One pin, two jobs, ten per toy rover: 500,000 a year. Take z 0 as the underside of the head, with the shank pointing down.

As a wheel axle it passes through a hub with a 4.2 mm bore, 8.5 mm long, and presses into a ribbed socket whose mouth is at z -8.9. The socket is 4.5 deep, 3.86 across flats and 3.6 between its ribs. The wheel must spin freely. It loads the pin with 7.5 N, 6.65 mm out from the socket's mouth.

As a fastener it holds a side link to the hull. The link has a ribbed hole, 4.06 across flats and 3.8 between ribs, under a recess about 8 mm wide; the hull's socket is the same as the wheel's. A child pushes it in by thumb. Dry indoor and outdoor use.

A stepped shank would need a shoulder just where the bending is greatest. I use the mould's draft in its place: the shank starts at 4 mm under the head and narrows by 0.55 degrees a side to 3.74 at the tip, 13.4 mm down. It runs loose in the 4.2 bore and grips the ribs of the narrower socket, whose floor sets the depth.

At the socket's mouth the pin is 3.83 mm thick. There 7.5 N × 6.65 mm is 50 N·mm, or 9 MPa, which ABS carries easily.

It is injection-moulded standing up, so no parting line runs along the shank to rub in the wheel. The head is 7.6 mm across and 1.4 thick, wide enough to keep the hub on and for a thumb to push, with a rounded rim. A shallow cross on top makes it look like a screw. The tip is rounded by 0.3 mm to find its socket.

CAD program (build123d, mm):

```python
"""Cap pin."""

from build123d import *

LEAD_IN = 0.3
CAP_D = 7.6
CAP_H = 1.4
SHANK_D = 4
SHANK = 8.9
PIN_SEAT = 4.5
PIN_DRAFT = 0.55


def level(z):
    return Plane.XY.offset(z)


def outline(corners, r=0):
    """A polygon; a corner's third number is its own radius."""
    with BuildSketch() as sketch:
        Polygon(*[c[:2] for c in corners], align=None)
        for c in corners:
            if radius := c[2] if len(c) > 2 else r:
                fillet(sketch.vertices().sort_by_distance((*c[:2], 0))[0], radius)
    return sketch.sketch


def rect(u0, u1, v0, v1, r=0):
    return outline([(u0, v0), (u1, v0), (u1, v1), (u0, v1)], r)


def centred(u, v, r=0):
    return rect(-u, u, -v, v, r)


def discs(d, *centres):
    with BuildSketch() as sketch:
        with Locations(*(centres or [(0, 0)])):
            Circle(d / 2)
    return sketch.sketch


def prism(plane, sketch, height, taper=0, edge=0):
    """The sketch drawn out from the plane (backward if negative), narrowing by the taper, its far edge rounded."""
    with BuildPart() as part:
        extrude(sketch, abs(height), dir=(0, 0, 1))
        if taper:
            add([solid.draft(solid.faces().sort_by(Axis.Z)[1:-1], Plane.XY, taper) for solid in part.solids()], mode=Mode.REPLACE)
        if edge:
            fillet(part.edges().group_by(Axis.Z)[-1], edge)
    return plane.location * (part.part if height > 0 else part.part.mirror(Plane.XY))


def pad(*args, **kwargs):
    add(prism(*args, **kwargs))


def pocket(*args, **kwargs):
    add(prism(*args, **kwargs), mode=Mode.SUBTRACT)


def revolved(plane, profile):
    """A profile of (radius, height) revolved about the plane's normal."""
    with BuildPart() as part:
        revolve(Plane.XZ * outline(profile), Axis.Z)
    return plane.location * part.part


def turned(plane, profile, places=((0, 0),), mode=Mode.ADD):
    shape = revolved(Plane.XY, profile)
    add([plane.location * Pos(*at) * shape for at in places], mode=mode)


def cap():
    turned(Plane.XY, [(0, 0), (CAP_D / 2, 0), (CAP_D / 2, CAP_H, 0.8), (2.2, CAP_H), (1.9, CAP_H - 0.25), (0, CAP_H - 0.25)])
    for u, v in ((1.6, 0.25), (0.25, 1.6)):
        pocket(level(CAP_H), centred(u, v), -0.55)


with BuildPart() as pin:
    cap()
    pad(Plane.XY, discs(SHANK_D), -SHANK - PIN_SEAT, PIN_DRAFT, LEAD_IN)

result = pin.part
```
